Five of these rollers guide flat belts, 20 mm wide and 0.8 mm thick, in each cleanroom hoist vehicle, which makes 1,500 a year. Each turns on a fixed 10 mm shaft with two ball bearings of 10 x 19 x 5 mm, between circlips whose inner faces are 25 mm apart. In the hardest place the belt turns back through 180 degrees, its strands 26 mm apart between their inner faces, with up to 540 N in each; in the fastest it runs at 1.1 m/s, and it must not wander off or shed dust from its edges.

One roller serves all five places, so it is made for the hardest. It is turned from 6061 bar.

The strands' distance sets the running face at 26 mm. It is 21 mm wide, which leaves the belt 0.5 mm on each side. Flanges 2 mm high stand 1.2 mm above the belt, and their inner faces lean outward, so that a wandering edge is led back and not scraped.

A bearing sits flush in each end. Their middles are 20 mm apart, as far as the belt is wide, so an uneven pull does not tip the roller. At 2 x 540 = 1,080 N each bearing takes half.

The outer rings turn under a load that stands still, and would creep in a loose seat. The seats are therefore bored to 18.99 mm for a light press. Between them a 17 mm bore leaves shoulders 1 mm high for the rings, and over the seats 3.5 mm of wall carries the belt.

The model, in FreeCAD:

```python
"""Idler."""

import FreeCAD as App
import Part
from FreeCAD import Vector

BEARINGS = {"626": (6, 10.2, 19, 6), "688": (8, 10.6, 16, 5), "608": (8, 12.5, 22, 7), "6800": (10, 12.9, 19, 5),
            "6804": (20, 23.8, 32, 7), "6904": (20, 25.6, 37, 9), "6004": (20, 27, 42, 12)}  # bore, inner ring, outside, width
SEATS = {number: outside - 0.01 for number, (_, _, outside, _) in BEARINGS.items()}  # M7 to N7
WIDTHS = {number: width for number, (_, _, _, width) in BEARINGS.items()}
LEAD_IN = 0.5  # at the mouth of a bearing's seat
IDLER_D = 26
IDLER_W = 25


def mirrored(points):
    """Half an outline followed by its mirror image."""
    return [*points, *[(r, -z) for r, z in reversed(points)]]


def turned(profile):
    """Revolves a profile of (radius, z) about Z."""
    points = [Vector(r, 0, z) for r, z in profile]
    face = Part.Face(Part.makePolygon(points + points[:1]))
    return face.revolve(Vector(0, 0, 0), Vector(0, 0, 1), 360)


half, flange, seat, web = IDLER_W / 2, IDLER_D / 2 + 2, SEATS["6800"] / 2, IDLER_W / 2 - WIDTHS["6800"]
idler = turned(mirrored([(8.5, web), (seat, web), (seat, half - LEAD_IN), (seat + LEAD_IN, half), (flange, half), (flange, half - 1.5), (IDLER_D / 2, half - 2)]))

result = idler
Part.show(result)
```
